- Bottom of a warehouse robot's welded steel frame. Laden robot: 116 kg. Dry indoor use; 100 a year.
- Datum: middle of the base; x forward is negative, z from the floor. Underside at z 40.
- Plastic shell around it, wall 5: 520 wide at x 0, closing 1.1° toward each end, reaching x 328 at the rear; inside of the front chin at x −298.
- Shell screws M4 at x ±119 and ±241, z 54, both sides; their seats lie 9.1 behind the skin.
- Tyres 165 x 46 at y ±214, axle at z 82.5 ±10.
- Castors swivel at (±222, ±179), sweeping 98 across. They hang from steel bridges 114 x 70, welded on top across their holes.
- Steel tubes welded on top at y ±110 and x ±94.
- Lift mast: four M8, 106 x 94.
- Wheel modules at y ±157: six M6 screws each, in pairs 18 apart at x −134 and −87 and single at x −18 and 66; 10.5 screw heads underneath at x ±42, and a pair 20 apart at x −110.5, under the stand of the suspension's rail.
- Scanner screws above (−240 ±30, ±48) are driven from below.
- Wheel driver (electronics, 97 x 150) on top, its middle at (−185, 0): four M4 from below, 80 x 110.
- Charging contact block on top at the rear: two M5 from below at (310, ±10).

Tubes are welded to it and the shell screws need threads, so I use S235, 4 thick, laser-cut and folded. At 100 a year this needs no tool of its own.

The outline runs 1 inside the shell's wall, and the front edge stops at x −296, clear of the chin. Along each side, fore and aft of the wheel, a tab 160 long folds up. It holds two M4 threads and stiffens the edge. The threads are tapped after welding, so weld distortion doesn't move them.

The wheel wells start at y 178, 13 inboard of the tyre, and are 188 long. With the wheel 10 down, the tyre is about 155 long at plate height, which leaves 16 at each end. The castor holes are 101 across, which clears even the castors' widest sweep of 98, just below the plate.

Holes of 11 fit over the modules' 10.5 screw heads at x ±42 and locate them, while the M6 screws sit in 6.6 clearance holes and the heads at x −110.5 in loose holes of 13. Four 9 holes let a screwdriver reach the scanner's screws. The wheel driver covers the two at x −210, so the scanner goes in first, and to change it later the wheel driver must come off.

CAD program (FreeCAD, mm):

```python
"""Floor plate."""

import math
import FreeCAD as App
import Part
from FreeCAD import Vector

HALF_L, HALF_W = 330, 260            # at the belly, and at the skirt where the shells meet
SKIRT = 40
BELLY_Z, BELLY_R = 104, 1230         # bow of the end faces
CORNER_R, SIDE_LEAN = 58, 2
DRAFT = 1.1                          # the sides close in toward each end, to leave the tool
WALL = 5
BOSS_T = 4
GLUE_LINE = 0.1
BEHIND = WALL + GLUE_LINE + BOSS_T                         # from the shell's skin to the tabs, past a ring glued in behind each screw hole
LOW_Z = 54
SCREW_X = 241
SKIRT_SCREW_X = 119
PLATE_T = 4
FLOOR_Z = SKIRT + PLATE_T
FLOOR_FRONT, WELL_X, WELL_Y = 296, 94, 178                 # front edge, wheel wells
CASTOR_X, CASTOR_Y = 222, 179
CASTOR_WELL = 101
ARM_Y = 157
ARM_FROM = -72
CARRIAGE_H = 28
GROOVE_DEEP = 2
STAND_T, STAND_SCREWS = 25, 20                             # the rail's stand
SPRING_X = -42
STOP_POST_X = 42
BRACKET_HOLES = [(x, sy * 9) for x in (-134, -87) for sy in (-1, 1)] + [(-18, 0), (66, 0)]
TRACK_X = ARM_FROM - CARRIAGE_H                            # the rail's seat
STAND_X = TRACK_X + GROOVE_DEEP - STAND_T / 2
MAST_PORTS = (106, 94)
SCANNER_X = -240
SCANNER_HOLES = (60, 96)
DOCK_X = 298
DOCK_T = 24
DOCK_SCREWS = 20
UNITS = {"Wheel driver": ((-185, 0), (97, 150, 31), [(x, y) for x in (-40, 40) for y in (-55, 55)], 4)}
CLEAR = {3: 3.4, 4: 4.5, 5: 5.5, 6: 6.6, 8: 9}
SIDES = (-1, 1)
CORNERS = [(sx, sy) for sx in SIDES for sy in SIDES]


def tan(degrees):
    return math.tan(math.radians(degrees))


def grid(dx, dy, x=0, y=0):
    return [(x + sx * dx / 2, y + sy * dy / 2) for sx, sy in CORNERS]


def drill(part, places, d, depth):
    """Holes that run from each place against its normal."""
    return part.cut([Part.makeCylinder(d / 2, depth, point, normal * -1) for point, normal in places])


def on(z, points):
    return [(Vector(x, y, z), Vector(0, 0, 1)) for x, y in points]


def tab(plate, z, seat, behind, t, width, past, corner=3):
    """Folds a tab up from a plate so that it lies behind a seat and reaches past its middle.
    z: the face outside the bend. Reliefs free the bend."""
    r, up = t, Vector(0, 0, 1)
    origin, normal = seat
    out = Vector(normal.x, normal.y, 0).normalize()
    spot = origin - normal * behind
    high, lean = spot.z - z, math.asin(normal.z)
    across = App.Placement(Vector(spot.x, spot.y, z), App.Rotation(out, up, out.cross(up), "XYZ"))
    heel = high * math.tan(lean)
    tangent = heel - (r + t) * math.tan((math.pi / 2 + lean) / 2)

    def bend(radius):
        return [Vector(tangent + radius * math.cos(a), r + t + radius * math.sin(a), -width / 2)
                for a in (-math.pi / 2, (lean - math.pi / 2) / 2, lean)]

    outer, inner = bend(r + t), bend(r)
    root = Vector(tangent - t - 1, 0, -width / 2)
    root_top = root + Vector(0, t, 0)
    tip = Vector(-past * math.sin(lean), high + past * math.cos(lean), -width / 2)
    tip_back = tip - Vector(math.cos(lean), math.sin(lean), 0) * t
    section = Part.Wire([
        Part.LineSegment(root, outer[0]).toShape(),
        Part.Arc(*outer).toShape(),
        Part.LineSegment(outer[2], tip).toShape(),
        Part.LineSegment(tip, tip_back).toShape(),
        Part.LineSegment(tip_back, inner[2]).toShape(),
        Part.Arc(*inner[::-1]).toShape(),
        Part.LineSegment(inner[0], root_top).toShape(),
        Part.LineSegment(root_top, root).toShape(),
    ])
    leaf = Part.Face(section).extrude(Vector(0, 0, width))
    ends = [e for e in leaf.Edges if abs(e.Length - t) < 1e-4 and e.CenterOfMass.y > high]
    leaf = leaf.makeFillet(corner, ends)
    relief = Part.makeBox(10 * t, t + 1, width + 2 * t, Vector(tangent - t / 2, -0.5, -width / 2 - t))
    matrix = across.toMatrix()
    return plate.cut(relief.transformed(matrix)).fuse(leaf.transformed(matrix)).removeSplitter()


def end_x(z, inset=0):
    return HALF_L - BELLY_R + math.sqrt((BELLY_R - inset) ** 2 - (z - BELLY_Z) ** 2)


def side_y(x, z, inset=0):
    return HALF_W - abs(x) * tan(DRAFT) - (z - SKIRT) * tan(SIDE_LEAN) - inset * math.hypot(1, tan(DRAFT), tan(SIDE_LEAN))


def side_seat(sx, sy, x, z):
    """A point on the side and the normal there."""
    return Vector(sx * x, sy * side_y(x, z), z), Vector(sx * tan(DRAFT), sy, tan(SIDE_LEAN)).normalize()


def plan(z, inset, t):
    """A plate with the base's outline at a height."""
    x = end_x(z, inset)
    y, middle = side_y(x, z, inset), side_y(0, z, inset)
    points = [(x, -y), (x, y), (0, middle), (-x, y), (-x, -y), (0, -middle), (x, -y)]
    outline = Part.makePolygon([Vector(px, py, z) for px, py in points])
    plate = Part.Face(outline).extrude(Vector(0, 0, t))
    corners = [e for e in plate.Edges if e.BoundBox.ZLength > t / 2 and abs(e.CenterOfMass.x) > 1]
    return plate.makeFillet(CORNER_R - inset, corners)


def unit_holes(name):
    (x, y), _, holes, _ = UNITS[name]
    return [(x + u, y + v) for u, v in holes]


POSTS = [(SPRING_X, 0), (STOP_POST_X, 0)]
STAND_BOLTS = [(STAND_X, sy * STAND_SCREWS / 2) for sy in SIDES]

floor = plan(SKIRT, WALL + 1, PLATE_T)
floor = floor.cut(Part.makeBox(HALF_L, 3 * HALF_W, PLATE_T,
                               Vector(-FLOOR_FRONT - HALF_L, -1.5 * HALF_W, SKIRT)))  # clear of the chin
for sy in SIDES:
    well = Part.makeBox(2 * WELL_X, 120, PLATE_T, Vector(-WELL_X, sy * (WELL_Y + 60) - 60, SKIRT))
    well = well.makeFillet(10, [e for e in well.Edges if e.BoundBox.ZLength > PLATE_T / 2])
    floor = floor.cut(well)
floor = drill(floor, on(FLOOR_Z, grid(2 * CASTOR_X, 2 * CASTOR_Y)), CASTOR_WELL, PLATE_T)

for sx, sy in CORNERS:
    floor = tab(floor, SKIRT, side_seat(sx, sy, (WELL_X + 2 + SCREW_X + 15) / 2, LOW_Z), BEHIND, PLATE_T, SCREW_X + 13 - WELL_X, 11)
    floor = drill(floor, [side_seat(sx, sy, x, LOW_Z) for x in (SKIRT_SCREW_X, SCREW_X)], 4, BEHIND + PLATE_T + 1)
floor = drill(floor, on(FLOOR_Z, [(x, sy * ARM_Y + y) for sy in SIDES for x, y in BRACKET_HOLES]), CLEAR[6], PLATE_T)
floor = drill(floor, on(FLOOR_Z, [(x, sy * ARM_Y) for sy in SIDES for x, _ in POSTS]), 11, PLATE_T)  # the posts' screw heads locate the wheel modules
floor = drill(floor, on(FLOOR_Z, [(x, sy * ARM_Y + y) for sy in SIDES for x, y in STAND_BOLTS]), 13, PLATE_T)
floor = drill(floor, on(FLOOR_Z, grid(*MAST_PORTS)), CLEAR[8], PLATE_T)
floor = drill(floor, on(FLOOR_Z, [(DOCK_X + DOCK_T / 2, sy * DOCK_SCREWS / 2) for sy in SIDES]), CLEAR[5], PLATE_T)
floor = drill(floor, on(FLOOR_Z, unit_holes("Wheel driver")), CLEAR[4], PLATE_T)
floor = drill(floor, on(FLOOR_Z, grid(*SCANNER_HOLES, SCANNER_X)), 9, PLATE_T)  # a driver reaches the scanner's screws through these

result = floor.removeSplitter()
Part.show(result)
```
